One wedge moves all three jaws of a gripper, outward when pushed forward and inward when pulled back 14.5 mm. Datum: the middle of its front face, in the forward position; depths count rearward, and angles counter-clockwise as seen from the front.

Each jaw, at 30, 150 and 270°, has a T-slot sloping outward to the rear at 41.9° from the axis. The slot is 14.83 mm wide and 5.08 mm thick, behind a throat 8 mm wide. Its outer wall lies 14.04 mm from the datum, square to the slope; 5.3 mm from the datum, measured likewise, the throat opens inward into a fork 18 mm wide for the wedge's arm. The jaws' flanks should guide the wedge's head.

The body gives pockets 18.4 mm wide to radius 31.5, with their floor at depth 30, and a 20 mm bore for the stem, with an X-ring at depths 37.65 to 40.8 that seals it. A cover closes the front, 0.5 mm ahead of the datum. The piston seats on the stem's end at depth 45.5, with an M8 x 25 screw reaching 15.7 mm in. Round the screw, a 9 x 1.5 mm O-ring in the piston seals on the stem's end. A 2 mm spring pin stands 3.5 mm out of the piston at radius 7.7 and 0°.

Push 6.0 kN, pull 3.7 kN, greased, two million double strokes a year. Quantity: 400.

The ramps slide under load on every stroke, so the wedge is 16MnCr5, case-hardened and ground on stem, ramps and hook flanks. It is turned first; arms and hooks are then milled by indexing.

The head is 58 mm across and 15 mm high. With 14.5 mm of travel above a floor at depth 30, that leaves 0.5 mm.

Its arms are 17 mm wide, joined by 4.5 mm radii. Each ends in a hook 14.8 mm wide and 5 mm thick on a 7.8 mm neck. The flanks have 0.015 mm a side in the jaws and centre the head; the neck has 0.1 mm, so it does not guide. The hooks' tips taper from radius 27 to find the slots.

The stem is 19.94 mm, with a lead at its end for passing the seal. It is tapped M8, 18 mm deep. A 2.4 mm hole clears the spring pin.

The model, in CadQuery:

```python
"""Wedge. The origin is the brief's datum; z points forward, so depths are negative, and x points to 0 degrees."""

import math
import cadquery as cq

HEIGHT = 80.5  # of the whole gripper, from its mounting face to its cover's front
FLANGE_T = 9
COVER_T = 3
BODY_H = HEIGHT - FLANGE_T - COVER_T
EDGE = 0.5  # chamfer of the head's rear rim
SEAM_EDGE = 0.3
JAW_STROKE = 13
PISTON_STROKE = 14.5
RAMP = math.degrees(math.atan(JAW_STROKE / PISTON_STROKE))  # from the axis
JAW_ANGLES = (270, 150, 30)  # jaws 1, 2 and 3
THREADS = {3: (0.5, 2.5), 4: (0.7, 3.3), 5: (0.8, 4.2), 8: (1.25, 6.8)}
DRILL_POINT = 140
RECESS_H = 1.5
STEM_D, STEM_PLAY = 20, 0.06
WEDGE_GAP = 0.5  # to the cover when open, to the pocket's floor when shut
WEDGE_Z = BODY_H - WEDGE_GAP
HEAD_D, HEAD_H = 58, 15
ARM_W, ARM_BLEND_R = 17, 4.5
HOOK_W, HOOK_NECK_W, HOOK_EDGE = 14.8, 7.8, 0.3
HOOK_PUSH, HOOK_PULL, HOOK_ROOT = 14, 9, 5  # faces that open and close the jaw; the shoulder
HOOK_LEAD_X, HOOK_LEAD = 27, 30  # the hook's tip tapers, to find the jaw's slot
STEM_LEAD, STEM_LEAD_L = 0.6, 1.6
STEM_THREAD, STEM_DRILL = 18, 21
CENTRE_D = 3.5
PISTON_SCREW_M = 8
CLOCK_PIN_R = 7.7
CLOCK_HOLE_D = 2.4
CLOCK_HOLE_H = 4
PISTON_H = 12.5
PISTON_SEAT_H = 3
PISTON_Z = PISTON_STROKE - RECESS_H
ROOF_Z = PISTON_Z + PISTON_H
STEM_L = WEDGE_Z - HEAD_H - ROOF_Z + PISTON_SEAT_H


def tan(degrees):
    return math.tan(math.radians(degrees))


def from_rear(tool, x, z):
    """The tool turned so that its z points to the rear, and moved to (x, 0, z)."""
    return tool.rotate((0, 0, 0), (1, 0, 0), 180).translate((x, 0, z))


def ramp_plane(x, z):
    """The plane across a ramp of the wedge whose top face has its middle at (x, z): its y is the ramps' normal."""
    down = (math.sin(math.radians(RAMP)), 0, -math.cos(math.radians(RAMP)))
    return cq.Plane(origin=(x, 0, z), xDir=(0, 1, 0), normal=down)


def turned(outline):
    """The solid that an outline of (radius, z) sweeps about z."""
    return cq.Workplane("XZ").polyline(outline).close().revolve(360, (0, 0), (0, 1))


def stepped_hole(*steps, mouth=0, point=180):
    """A hole down from z = 0 in steps of (diameter, depth), countersunk to the diameter mouth, and ending in the drill's point."""
    r = steps[0][0] / 2
    outline, top = ([(0, 0), (mouth / 2, 0)], r - mouth / 2) if mouth else ([(0, 0)], 0)
    for d, depth in steps:
        outline += [(d / 2, top), (d / 2, -depth)]
        top = -depth
    return turned(outline + [(0, top - steps[-1][0] / 2 * tan(90 - point / 2))])


def tapped_hole(m, thread, drill):
    return stepped_hole((m, thread), (THREADS[m][1], drill), mouth=m + 2 * SEAM_EDGE, point=DRILL_POINT)


def hook_cutter():
    """What turns one arm of the wedge into a T-hook on a sloping shoulder."""
    ramp = cq.Workplane(ramp_plane(0, 0))
    head = (
        cq.Sketch()
        .push([(0, (HOOK_PULL + HOOK_PUSH) / 2)])
        .rect(HOOK_W, HOOK_PUSH - HOOK_PULL)
        .reset()
        .vertices()
        .chamfer(HOOK_EDGE)
    )
    neck = ramp.moveTo(0, (HOOK_ROOT + HOOK_PULL) / 2).rect(HOOK_NECK_W, HOOK_PULL - HOOK_ROOT).extrude(HEAD_D)
    return (
        cq.Workplane(ramp_plane(0, 0))
        .moveTo(0, HOOK_ROOT + HEAD_D / 4)
        .rect(2 * ARM_W, HEAD_D / 2)
        .extrude(HEAD_D)
        .cut(neck)
        .cut(cq.Workplane(ramp_plane(0, 0)).placeSketch(head).extrude(HEAD_D))
    )


def arm_tip():
    """The taper at an arm's end, as (along, across): from its flank to beyond the head's rim."""
    return [
        (HOOK_LEAD_X - (ARM_W - HOOK_W) / 2 / tan(HOOK_LEAD), ARM_W / 2),
        (HEAD_D / 2 + 1, HOOK_W / 2 - (HEAD_D / 2 + 1 - HOOK_LEAD_X) * tan(HOOK_LEAD)),
    ]


half = [(0, ARM_W / 2), *arm_tip()]
stem, end = (STEM_D - STEM_PLAY) / 2, -HEAD_H - STEM_L

wedge = turned([
    (0, -CENTRE_D / 2 / tan(30)),
    (CENTRE_D / 2, 0),
    (HEAD_D / 2, 0),
    (HEAD_D / 2, EDGE - HEAD_H),
    (HEAD_D / 2 - EDGE, -HEAD_H),
    (stem, -HEAD_H),
    (stem, end + STEM_LEAD_L),
    (stem - STEM_LEAD, end),
    (0, end),
])

arm = cq.Workplane("XY").polyline([(x, -y) for x, y in half] + half[::-1]).close().extrude(end)
first, second, third = [arm.rotate((0, 0, 0), (0, 0, 1), angle) for angle in JAW_ANGLES]
arms = (
    first.union(second)
    .union(third)
    .edges("|Z")
    .filter(lambda e: math.hypot(e.Center().x, e.Center().y) < ARM_W)
    .fillet(ARM_BLEND_R)
)
wedge = wedge.intersect(arms)

hook = hook_cutter()
for angle in JAW_ANGLES:
    wedge = wedge.cut(hook.rotate((0, 0, 0), (0, 0, 1), angle))

wedge = wedge.cut(from_rear(tapped_hole(PISTON_SCREW_M, STEM_THREAD, STEM_DRILL), 0, end))
wedge = wedge.cut(from_rear(stepped_hole((CLOCK_HOLE_D, CLOCK_HOLE_H), point=DRILL_POINT), CLOCK_PIN_R, end))

result = wedge
```
